Refrigerant boils inside this part to take at least 400 W from a bath of water, glycol or silicone oil between -40 and +200 °C, and it must stand 25 bar. Taking x from the tank's middle, y from the rear face of a baffle and z from the tank floor, the walls are at x = ±87, a heater 103 mm in diameter and a pump 98 mm square stand centred at y = 111.5, and the lowest liquid level is z = 118. Both ends leave through 9.7 mm floor holes at x = ±62, y = 141.5, to 9.53 mm brazing sockets at z = -147, with the inlet on the right; two upright strips at x = ±35 will be notched to hold it, compressor oil must not collect in it, and 2,000 a year are required.

The free space is a slot 60 mm deep between baffle and heater, so the tube is wound as a flat coil with eight runs along the baffle and seven behind them. It is 304, which resists every bath liquid and can be welded into the floor. The 9.53 x 0.75 mm tube sees 2.5 x 4.0/0.75 = 13 MPa at 25 bar.

The end bends have a 19 mm radius, two diameters, which makes the coil 47 mm deep. It keeps about 6 mm from baffle, heater and tank walls. Turns are 12.5 mm apart, leaving 3 mm for liquid, and the top turn lies just under the lowest level. Only the inlet's upper bend and the side run after it rise above that level, by up to 7 mm. The side runs at inlet and outlet pass the nearest end bends with only 0.5 mm between the tubes, so the bent coil must be checked there for touching.

Of 3.25 m of tube, 2.95 m is in the tank: 0.088 m², or 4.5 kW/m² at 400 W.

The inlet rises on the right and feeds the top. From there the tube runs level or downwards to the left-hand outlet, so oil is carried down and out. Both tails are straight through the floor.

The part in build123d (millimetres):

```python
"""Evaporator. x is the brief's; the baffle's rear face is at y = 222.5 and the tank floor at z = 367."""

import math
from build123d import *

TUBE = 9.53
TUBE_WALL = 0.75
TUBE_R = 19
JOINT_Z = 220
EVAPORATOR_X, EVAPORATOR_Y, EVAPORATOR_TOP, EVAPORATOR_PITCH, EVAPORATOR_TURNS = 76, 252.5, 480, 12.5, 8
EVAPORATOR_SPAN = math.sqrt((2 * TUBE_R) ** 2 - (EVAPORATOR_PITCH / 2) ** 2)
TAIL_X = 62
TAIL_Y = 364
X = Vector(1, 0, 0)
CUT = Mode.SUBTRACT


def evaporator_path():
    """Up through the tank's floor, down a flat coil behind the baffle, and out through the floor again."""
    x, front, rear = EVAPORATOR_X - TUBE_R, EVAPORATOR_Y - EVAPORATOR_SPAN / 2, EVAPORATOR_Y + EVAPORATOR_SPAN / 2
    *levels, low = [EVAPORATOR_TOP - k * EVAPORATOR_PITCH for k in range(EVAPORATOR_TURNS)]
    with BuildLine() as path:
        FilletPolyline((TAIL_X, TAIL_Y, JOINT_Z), (TAIL_X, TAIL_Y, low), (EVAPORATOR_X, TAIL_Y, EVAPORATOR_TOP + 9),
                       (EVAPORATOR_X, front, EVAPORATOR_TOP), (-x, front, EVAPORATOR_TOP), radius=TUBE_R)
        for z in levels:
            left = TangentArc((-x, front, z), (-x, rear, z - EVAPORATOR_PITCH / 2), tangent=-X)
            right = TangentArc(left @ 1 + 2 * x * X, (x, front, z - EVAPORATOR_PITCH), tangent=X)
            Line(left @ 1, right @ 0)
            if z > levels[-1]:
                Line(right @ 1, right @ 1 - 2 * x * X)
        FilletPolyline((x, front, low), (-EVAPORATOR_X, front, low), (-EVAPORATOR_X, rear + 20, low - 4), (-TAIL_X, TAIL_Y, low - 4), (-TAIL_X, TAIL_Y, JOINT_Z), radius=TUBE_R)
    return path.wire()


path = evaporator_path()
d = TUBE
wall = TUBE_WALL

with BuildPart() as bent:
    with BuildSketch(Plane(path @ 0, z_dir=path % 0)):
        Circle(d / 2)
        if wall:
            Circle(d / 2 - wall, mode=CUT)
    sweep(path=path)

result = bent.part
```
